We need the last intermediate gear of a 2 g servo: it takes torque from a small pinion and passes it to the output wheel. It turns freely on a fixed, ground 0.7 mm steel pin. Heights are from the seat it stands on.

Driving pinion: 8 teeth, module 0.2, shift +0.4, addendum 0.95, teeth up to 1.8 mm, axis 2.92 mm away; this gear turns 2.5 times slower.

Output wheel: 23 teeth, module 0.25, shift -0.2, addendum 1.3, face from 2.1 to 4.9 mm, axis 3.88 mm away; it turns 3.29 times slower than this gear. Its neck, 2.8 mm across, passes beside the lower teeth.

Pressure angle is 20° throughout. The ceiling is at 5.0 mm. A jammed surface puts 0.036 N m on the output wheel. Expect light grease and damp air. Yearly quantity: 300,000.

The ratios fix 20 teeth below and 7 above. In a jam the upper teeth carry 36 mN m / 2.875 mm = 12.5 N, so they get all the height there is: 3.1 mm, which covers the output wheel's whole face. The gear is 4.9 mm tall and keeps 0.1 mm of end play.

Seven teeth would have thin roots, so they are shifted by +0.7. The root circle is then 1.375 mm and leaves a wall of 0.33 mm round the 0.72 mm bore. The lower wheel is 4.48 mm over its tips and clears the output's neck by 0.24 mm. Its face is 1.8 mm, level with the top of the driving pinion.

One PA6 moulding joins both sets of teeth, so no press fit has to carry the torque. PA6 is tough under shock and runs well on ground steel. Three gates spread round the wheel help it to mould round, each in a dimple 0.15 mm deep, so that no stub stands out of the underside.

The model, in FreeCAD:

```python
"""Fourth gear."""

import math
import FreeCAD as App
import Part
from FreeCAD import Vector

WALL = 0.6
FIT = 0.05
END_PLAY = 0.1
TOP = 18.0
ROOF = TOP - WALL  # ceiling over the output gear
PRESSURE_ANGLE, TIP_CLEARANCE = 20, 0.15
MODULES = (0.15, 0.15, 0.2, 0.2, 0.25)
PINIONS = ((8, 0.35, 0.95), (8, 0.4, 0.95), (8, 0.4, 0.95), (8, 0.4, 0.95), (7, 0.7, 0.75))  # teeth, shift, addendum
WHEELS = ((25, 0.05, 1.1), (30, -0.05, 1.15), (20, 0.15, 1.05), (20, 0.15, 1.05), (23, -0.2, 1.3))
FACES = (0.45, 0.5, 0.8, 1.8, 2.8)
FIRST_LEVEL, WHEEL_GAP = 9.8, 0.25  # 0.15 of the gap is left when a stack uses its end play
LEVELS = [FIRST_LEVEL + WHEEL_GAP * k + sum(FACES[:k]) for k in range(4)]  # undersides of gears 1 to 4, on pins B, A, B, A
GEAR_TOPS = [LEVELS[2], LEVELS[3], LEVELS[3] + FACES[3], ROOF - 2 * END_PLAY]
PIN_A_D = 0.7
PIN_PLAY = 0.02
PIN_LEAD_IN = 0.06
GATE_R = 1.35
GATE_ANGLES = (0, 120, 240)
DIMPLE_D = 0.5
DIMPLE_H = 0.15


def polar(r, degrees):
    return Vector(r * math.cos(math.radians(degrees)), r * math.sin(math.radians(degrees)), 0)


def spline(points):
    curve = Part.BSplineCurve()
    curve.interpolate(points)
    return curve.toShape()


def teeth(module, count, shift, addendum, mating_addendum):
    """Involute spur teeth with round roots; a tooth points along +x."""
    alpha = math.radians(PRESSURE_ANGLE)
    pitch_r = module * count / 2
    base, tip = pitch_r * math.cos(alpha), pitch_r + module * (addendum + shift)
    root = tip - module * (addendum + mating_addendum + TIP_CLEARANCE)
    foot = max(base, root + module / 2)

    def half(r):
        roll = math.acos(base / r)
        return math.degrees((math.pi / 2 + 2 * shift * math.tan(alpha)) / count + math.tan(alpha) - alpha - math.tan(roll) + roll)

    flank, step = [foot + (tip - foot) * part for part in (0, 0.1, 0.3, 0.6, 1)], 360 / count
    edges = []
    for a in (k * step for k in range(count)):
        edges.append(spline([polar(r, a - half(r)) for r in flank]))
        edges.append(Part.LineSegment(polar(tip, a - half(tip)), polar(tip, a + half(tip))).toShape())
        edges.append(spline([polar(r, a + half(r)) for r in flank[::-1]]))
        edges.append(Part.Arc(polar(foot, a + half(foot)), polar(root, a + step / 2), polar(foot, a + step - half(foot))).toShape())
    return Part.Face(Part.Wire(edges))


def pinion_teeth(mesh):
    return teeth(MODULES[mesh], *PINIONS[mesh], WHEELS[mesh][2])


def wheel_teeth(mesh):
    return teeth(MODULES[mesh], *WHEELS[mesh], PINIONS[mesh][2])


def straight(face, z0, z1):
    """Extrudes a face from z0 to z1."""
    return face.translated(Vector(0, 0, z0)).extrude(Vector(0, 0, z1 - z0))


def lead_in(d, size):
    """Chamfers the mouth of a hole that opens down at z = 0."""
    return Part.makeCone(d / 2 + size, d / 2 - 0.05, size + 0.05)


def dimples(*places):
    """Sinks the gates into a face that looks down."""
    return [Part.makeCone(DIMPLE_D / 2, DIMPLE_D / 2 - FIT / 2, DIMPLE_H, place) for place in places]


k = 3

height, pin_d = GEAR_TOPS[k] - LEVELS[k], PIN_A_D
gear = straight(wheel_teeth(k), 0, FACES[k])
gear = gear.fuse(straight(pinion_teeth(k + 1), FACES[k], height))
gear = gear.cut(Part.makeCylinder((pin_d + PIN_PLAY) / 2, height))
gear = gear.cut(lead_in(pin_d + PIN_PLAY, PIN_LEAD_IN))
for dimple in dimples(*[polar(GATE_R, angle) for angle in GATE_ANGLES]):
    gear = gear.cut(dimple)

result = gear
Part.show(result)
```
